A drone's speed controller sheds about 83 W at full torque into the propeller's downwash through this part, which also houses its board above a flat tray; 1,500 a year, hosed down. From the centre of the tray's upper face, the board is 115 x 46 mm with 6.5 mm square notches in its corners, its upper face lies at 15.3 and carries transistors 0.9 mm high under a soft pad that should be squeezed to 0.8 mm, and M2 screws hold it at x 45.5, y ±15.75 and x -35.3, y ±9.45. Solder joints need 2 mm over the board from x 41 to 57 and y ±12, M3 screws come through the tray at ±56.2, ±21.7, a seal wants a 1.3 mm gap, and a cover leaves 121 x 51.6 mm under its rim at 19.1, with a 117.4 x 48.4 mm window for fins up to 29 mm high.

One block of 6061-T6 is milled from both sides and anodised, so heat crosses no joint between roof and fins. The body is 120 x 51 mm with 2 mm walls. The roof's inner face lies at 17.0: 15.3 plus 0.9 for the transistors and 0.8 for the pad. Four posts reach down to the board and fix that gap. Over the solder joints the roof is 0.3 mm higher. This recess is 18 x 26 mm with corner radii of 3.2 mm: at 17 x 24 mm its round corners would leave the corners of the joints' field only 1.7 mm of their 2 mm.

The roof is only 1.7 mm thick, too thin for threads. Eight fins at a pitch of 6.3 mm put a fin straight above each board screw, and the M2 threads run up into it. The fins are 3.3 mm thick with 3 mm gaps, and three cross cuts divide them. Blocks in the corners hold the M3 threads outside the sealed room, and stand-offs 1.3 mm high set the seal's gap.

The model, in build123d:

```python
"""Heat sink. z = 0 is the tray's underside; the tray's upper face, from which the brief measures, is at z = 2."""

from build123d import *

PITCH = {2: 0.4, 3: 0.5, 4: 0.7, 5: 0.8, 6: 1.0}
TRAY_THREAD = 7
BOARD_THREAD = 5
SINK_L, SINK_W, SINK_WALL, SINK_CORNER = 120, 51, 2, 2
TRAY_T = 2
GASKET_FITTED = 1.3
SINK_RIM = TRAY_T + GASKET_FITTED
SINK_ROOF, SINK_SHOULDER = 19, 20.7
JOINT_ROOM = (49, 18, 26, 0.3)  # over the wires' solder joints, whose field lies inside its round corners: middle, length, width, depth
TRAY_SCREW, CORNER_BLOCK, STAND_OFF_D = (56.2, 21.7), 8.5, 5
FINS, FIN_PITCH, FIN_GAP = 8, 6.3, 3
FIN_OUTLINE = ((-58, 28.5), (-4, 28.5), (-1.5, 31), (45.5, 31), (49.5, 27), (52.5, 27), (58, 21.5))
CROSS_CUTS, CROSS_CUT_W, FIN_ROUND = (-46.5, -29.5, -12), 2.5, 2
BOARD_SCREWS = tuple((x, side * fin * FIN_PITCH) for x, fin in ((45.5, 2.5), (-35.3, 1.5)) for side in (-1, 1))  # under the fins
BOARD_POST_D = 5
PAD_FITTED = 0.8
MOSFET_H = 0.9  # Dual Cool 88; their metal tops press on the pad
PAD_Z = SINK_ROOF - PAD_FITTED
BOARD_BACK = PAD_Z - MOSFET_H
HOOD_H = 33.3
BOTTOM = (Align.CENTER, Align.CENTER, Align.MIN)


def corners(x, y):
    return [(x, y), (-x, y), (-x, -y), (x, -y)]


def both_sides(half):
    """An outline from its half at +y, which runs toward -x."""
    return [*half, *((x, -y) for x, y in reversed(half) if y)]


def both_ends(quarter):
    return both_sides([*quarter, *((-x, y) for x, y in reversed(quarter))])


def turned(*points):
    """A solid of revolution about z through (radius, height) points."""
    with BuildPart() as part:
        with BuildSketch(Plane.XZ):
            Polygon(*points, align=None)
        revolve(axis=Axis.Z)
    return part.part


def drill_depth(size, thread):
    """How deep the tap drill goes under a blind thread."""
    return thread + 2 * PITCH[size]


def tapped(size, thread):
    """A blind tapped hole, down from z = 0."""
    core = (size - PITCH[size]) / 2
    return turned((0, 0), (size / 2, 0), (size / 2, -thread), (core, -thread), (core, -drill_depth(size, thread)), (0, -drill_depth(size, thread)))


FIN_FIELD = FINS * FIN_PITCH - FIN_GAP


def sink_room(inset=0):
    """The room in the heat sink, between the blocks in its corners."""
    x, y = SINK_L / 2 - SINK_WALL - inset, SINK_W / 2 - SINK_WALL - inset
    bx, by = SINK_L / 2 - CORNER_BLOCK - inset, SINK_W / 2 - CORNER_BLOCK - inset
    with BuildSketch() as room:
        Polygon(*both_ends(((x, by), (bx, by), (bx, y))), align=None)
        fillet([v for v in room.vertices() if abs(v.X) + abs(v.Y) > bx + by + 1], 3.2 - inset)
        fillet([v for v in room.vertices() if abs(abs(v.X) - bx) + abs(abs(v.Y) - by) < 0.01], 3 + inset)
    return room.sketch


def joint_room():
    with BuildSketch() as room:
        with Locations((JOINT_ROOM[0], 0)):
            RectangleRounded(JOINT_ROOM[1], JOINT_ROOM[2], 3.2)
    return room.sketch


with BuildPart() as sink:
    with BuildSketch(Plane.XY.offset(SINK_RIM)):
        RectangleRounded(SINK_L, SINK_W, SINK_CORNER)
    extrude(amount=SINK_SHOULDER - SINK_RIM)
    with BuildSketch(Plane.XZ) as fin:
        Polygon((FIN_OUTLINE[0][0], SINK_SHOULDER), (FIN_OUTLINE[-1][0], SINK_SHOULDER), *FIN_OUTLINE[::-1], align=None)
        with Locations([(x, SINK_SHOULDER) for x in CROSS_CUTS]):
            Rectangle(CROSS_CUT_W, HOOD_H, mode=Mode.SUBTRACT)
        fillet([v for v in fin.sketch_local.vertices() if v.Y > SINK_SHOULDER + 1 and v.X < FIN_OUTLINE[1][0] - 1], FIN_ROUND)
    extrude(amount=FIN_FIELD / 2, both=True)
    with BuildSketch(Plane.XY.offset(SINK_SHOULDER)):
        with GridLocations(1, FIN_PITCH, 1, FINS - 1):
            Rectangle(SINK_L, FIN_GAP)
    extrude(amount=HOOD_H, mode=Mode.SUBTRACT)
    extrude(sink_room(), amount=SINK_ROOF, mode=Mode.SUBTRACT)
    extrude(joint_room(), amount=SINK_ROOF + JOINT_ROOM[3], mode=Mode.SUBTRACT)
    with Locations([(x, y, BOARD_BACK) for x, y in BOARD_SCREWS]):
        Cylinder(BOARD_POST_D / 2, SINK_ROOF - BOARD_BACK, align=BOTTOM)
    with Locations([Plane((x, y, BOARD_BACK), z_dir=(0, 0, -1)) for x, y in BOARD_SCREWS]):
        add(tapped(2, BOARD_THREAD), mode=Mode.SUBTRACT)
    with Locations([(x, y, TRAY_T) for x, y in corners(*TRAY_SCREW)]):  # the stand-offs set the gasket's squeeze
        Cylinder(STAND_OFF_D / 2, GASKET_FITTED, align=BOTTOM)
    with Locations([Plane((x, y, TRAY_T), z_dir=(0, 0, -1)) for x, y in corners(*TRAY_SCREW)]):
        add(tapped(3, TRAY_THREAD), mode=Mode.SUBTRACT)

result = sink.part
```
